- Holds a drone's buffer battery down on a flat deck, and carries its main fuse and plug.
- Battery: 138 × 70 × 42 mm, 0.9 kg, standing on the deck. It warms in use and needs air. 3 mm foam tape, squeezed to 2 mm, goes round and above it.
- Datum: battery's centre on the deck. M3 nuts in the deck at ±35 mm lengthways, ±43 mm across.
- Fuse holder: 52 × 22 × 22 mm, on 3 mm thick feet, whose holes are 60 mm apart and 7 mm to one side of its middle, for 2.9 × 9.5 mm tapping screws. Plug: 46 × 30 × 14 mm, pulled by hand.
- Everything leaves upward through a hatch: from 81 mm ahead of the datum to 74 mm behind it, 124 mm wide, narrowing to 80 mm over the last 39 mm. The lid is 75.5 mm above the deck.
- Load: three times the battery's weight, any direction.
- 50 a year.

At 50 a year a moulding tool isn't worth it, and a bent sheet cage would put metal edges beside a lithium pack and its terminals. I print it in PA12: it insulates, and posts and feet come with it.

It is a box open at the bottom, 146 × 78 × 46 mm outside, with 2 mm walls. That leaves 2 mm all round for the squeezed foam. Windows in the top, sides and ends let air reach the pack. Between them run 18 mm wide bars, 35 mm either side of the middle, where the top foam pads press.

Four feet, 12 mm high, stand outside the long walls, so that a driver reaches their screws from above. The load is only 27 N.

The top windows are set off to one side, which leaves a solid strip for the fuse's two posts. These are 5 mm high, so the fuse ends 73 mm above the deck, 2.5 mm under the lid. Their holes go right through the cage's top, so the screws must be no longer than 9.5 mm: these end 2.5 mm above the battery, and 13 mm ones would run 1 mm into it. The plug has its own pad.

The part in CadQuery (millimetres):

```python
"""Battery cage. Holds the buffer battery down on the deck, lets the air round it, and carries main fuse and plug; all come out together through the hatch."""

import cadquery as cq

FOAM_GAP = 2
BATTERY = (138, 70, 42)
CAGE_WALL = 2
CAGE_SCREWS = (70, 86)
CAGE_FOOT = 12
FUSE_SPOT = (26, -9)
FUSE_SCREWS = (60, -7)
FUSE_POST = 5
PACK_PLUG = (46, 30, 14)


def corners(wide, deep):
    return [(x * wide / 2, y * deep / 2) for x in (-1, 1) for y in (-1, 1)]


CAGE_H = BATTERY[2] + FOAM_GAP + CAGE_WALL
FUSE_HOLES = [(s * FUSE_SCREWS[0] / 2, FUSE_SCREWS[1]) for s in (1, -1)]
PAD_XS = (-CAGE_SCREWS[0] / 2, CAGE_SCREWS[0] / 2)


def boxed(size, radius):
    return cq.Workplane("XY").box(*size, centered=(True, True, False)).edges("|Z").fillet(radius)


long, wide, high = BATTERY
posts = [(FUSE_SPOT[0] + x, FUSE_SPOT[1] + y) for x, y in FUSE_HOLES]

cage = boxed((long + 2 * (FOAM_GAP + CAGE_WALL), wide + 2 * (FOAM_GAP + CAGE_WALL), CAGE_H), 8)
feet = cq.Workplane("XY").pushPoints(corners(*CAGE_SCREWS)).circle(4.8).circle(1.7).extrude(CAGE_FOOT)
cage = cage.union(feet)
cage = cage.cut(boxed((long + 2 * FOAM_GAP, wide + 2 * FOAM_GAP, CAGE_H - CAGE_WALL), 6))

# air windows: top and long sides, then the ends
for x, width in ((0, 52), (-53, 18), (53, 18)):
    top = cq.Workplane("XY", origin=(x, 12, 0)).box(width, wide - 32, 2 * wide).edges("|Z").fillet(5)
    sides = cq.Workplane("XY", origin=(x, 0, high / 2)).box(width, 2 * wide, high - 12).edges("|Y").fillet(5)
    cage = cage.cut(top).cut(sides)
ends = cq.Workplane("XY", origin=(0, 0, high / 2)).box(2 * long, wide - 20, high - 12).edges("|X").fillet(5)
cage = cage.cut(ends)

# plug pad
pad = cq.Workplane("XY", origin=(PAD_XS[0], 0, CAGE_H)).box(
    14, PACK_PLUG[1] - 10, FUSE_POST + 1, centered=(True, True, False)
)
cage = cage.union(pad)

# fuse posts, with screw holes down through the top wall
fuse_posts = cq.Workplane("XY", origin=(0, 0, CAGE_H)).pushPoints(posts).circle(4).extrude(FUSE_POST)
fuse_holes = (
    cq.Workplane("XY", origin=(0, 0, CAGE_H - CAGE_WALL))
    .pushPoints(posts)
    .circle(1.15)
    .extrude(FUSE_POST + CAGE_WALL)
)
cage = cage.union(fuse_posts).cut(fuse_holes)

result = cage
```
